- Joins a brush tube to a track wheel at each end of a pool robot's rear axle, and runs in the bearing between them. 120,000 a year.
- Datum: the tube's end face, z outward.
- Tube: 40 outside, 36 bore, with one notch 6 wide and 14 deep. The brush's soft sleeve on it is 44.6 outside and ends level with it; the adaptor's flange stays within the sleeve's outside.
- Bushing: z 2.5…32.2; its bore tapers from 22.35 to 21.6, and its inner end keeps the adaptor in the tube.
- Wheel: its rim starts at z 33.5, its hub at z 32.5, where it seats on the adaptor. Hexagonal socket, 17.2 across flats, closing 0.7° a side to z 56; a 3.9 mm thread-forming screw holds the wheel from outside.
- Torque: 1 N m in use, 7.4 N m if a track jams.
- The tube must flood and drain by itself.

Three neighbours set the shape: a plug for the tube, a journal for the bushing and a hexagon for the wheel, all in one piece of acetal, which runs well on plastic in water.

A lug in the tube's notch passes the torque. At 7.4 N m it takes about 390 N on 19 mm² of the tube's edge, or 21 MPa; glue or a press fit would be less sure in water. The hexagon needs no key. Taken as a 17 mm tube, it sees about 11 MPa.

A flange 2.2 mm thick lies between tube and bushing with 0.3 mm of play, so the adaptor can't leave the tube.

The piece is hollow, to keep its walls near 2 to 2.5 mm, with a slim boss for the screw. Journal and hexagon narrow outward like their seats, so the mould simply pulls off. Four slots beside the tube's wall let out the last of the air.

The part in build123d (millimetres):

```python
"""Rear adaptor."""

from math import cos, radians, sin, sqrt, tan
from build123d import *

DRAFT = 0.7  # degrees, on walls along a mould's pull
BOSS = 8
PILOT = 3.1
WHEEL_IN = 167.5
HUB_END = 190
SLIP = 0.25  # play of a moulded piece in its moulded seat
BRUSH_HALF = 134
TUBE_D = 40
TUBE_BORE = 36
SLEEVE_D = 44.6
NOTCH, NOTCH_DEEP = 6, 14  # drive notch in each end of a brush tube
FLOOD_R, FLOOD_WIDE = (14.5, 18.5), 6  # four slots in each plug let the air out of the tubes
PLUG_FLANGE, PLUG_FLANGE_D = 2.2, SLEEVE_D - 1  # of the plugs in the tubes' ends
HEXAGON = 17
FORK_JOURNAL = 22


def polar(r, angle, centre=(0, 0)):
    return (centre[0] + r * cos(radians(angle)), centre[1] + r * sin(radians(angle)))


def wire(*runs):
    """A closed outline. A pair of numbers is a corner; a list of three is an arc, a longer list a spline."""
    runs = [[Vector(p) for p in r] if isinstance(r, list) else [Vector(r)] for r in runs]
    edges = []
    for run, following in zip(runs, runs[1:] + runs[:1]):
        if len(run) > 1:
            edges.append(Edge.make_three_point_arc(*run) if len(run) == 3 else Edge.make_spline(run))
        if (run[-1] - following[0]).length > 1e-6:
            edges.append(Edge.make_line(run[-1], following[0]))
    return Wire(edges)


def drafted(corners, z0, z1, r=0, on=Plane.XY, draft=DRAFT):
    """A polygon with corner radius r at z0, narrowing toward z1."""
    way = 1 if z1 > z0 else -1
    face = Face(wire(*[(x, y * way) for x, y in corners]))
    face = face if face.normal_at().Z > 0 else Face(wire(*[(x, y * way) for x, y in corners[::-1]]))
    face = face.fillet_2d(r, face.vertices()) if r else face
    return Solid.extrude_taper(face, (0, 0, abs(z1 - z0)), draft).moved(on.location * Pos(0, 0, z0) * Rot(90 - 90 * way, 0, 0))


def rib(x0, x1, y0, y1, z0, z1, r=0, on=Plane.XY, draft=DRAFT):
    """A block of these sizes at z0, narrowing toward z1."""
    return drafted([(x0, y0), (x1, y0), (x1, y1), (x0, y1)], z0, z1, r, on, draft)


def peg(d, z0, z1, at=(0, 0), on=Plane.XY, draft=DRAFT):
    """A round post or core pin, d across at z0, narrowing toward z1."""
    root, high = Plane(on.from_local_coords((*at, z0)), x_dir=on.x_dir, z_dir=on.z_dir * (z1 - z0)), abs(z1 - z0)
    return Solid.make_cone(d / 2, d / 2 - high * tan(radians(draft)), high, root) if draft else Solid.make_cylinder(d / 2, high, root)


def rod(d, z0, z1, at=(0, 0), on=Plane.XY):
    return peg(d, z0, z1, at, on, 0)


def pilot(z0, z1, at=(0, 0), on=Plane.XY, d=PILOT):
    """The cored hole of a thread-forming screw that enters at z0."""
    return peg(d + 0.1, z0 - (0.5 if z1 > z0 else -0.5), z1, at, on, 0.6)


def hexagon(across):
    return [polar(across / sqrt(3), 60 * i) for i in range(6)]


def flood_slots():
    """They lie at the tube's wall, so that the last of the air gets out."""
    return [rib(*FLOOD_R, -FLOOD_WIDE / 2, FLOOD_WIDE / 2, -17, 3).moved(Rot(0, 0, 45 + 90 * i)) for i in range(4)]


def tube_plug():
    """The end of a brush tube lies at z = 0: a spigot with a lug for the tube's notch, and a flange that the bushing keeps against the tube."""
    lug = rib(TUBE_BORE / 2 - 1.5, TUBE_D / 2 - 0.2, 0.15 - NOTCH / 2, NOTCH / 2 - 0.15, 0, 3.5 - NOTCH_DEEP)
    return peg(TUBE_BORE - SLIP, 0, -16).fuse(rod(PLUG_FLANGE_D, 0, PLUG_FLANGE), lug).cut(peg(TUBE_BORE - 5, -17, -0.3), *flood_slots())


shoulder, end = WHEEL_IN - 1 - BRUSH_HALF, HUB_END - BRUSH_HALF
with BuildPart() as adaptor:
    add([tube_plug(), peg(FORK_JOURNAL, 2, shoulder), drafted(hexagon(HEXAGON), shoulder - 0.5, end)])
    add([peg(FORK_JOURNAL - 5, -1, shoulder - 2.6), peg(HEXAGON - 4.2, shoulder - 3, end - 2.6)], mode=Mode.SUBTRACT)
    add(peg(BOSS - 0.4, end - 2, end - 14))
    add(pilot(end, end - 12), mode=Mode.SUBTRACT)

result = adaptor.part
```
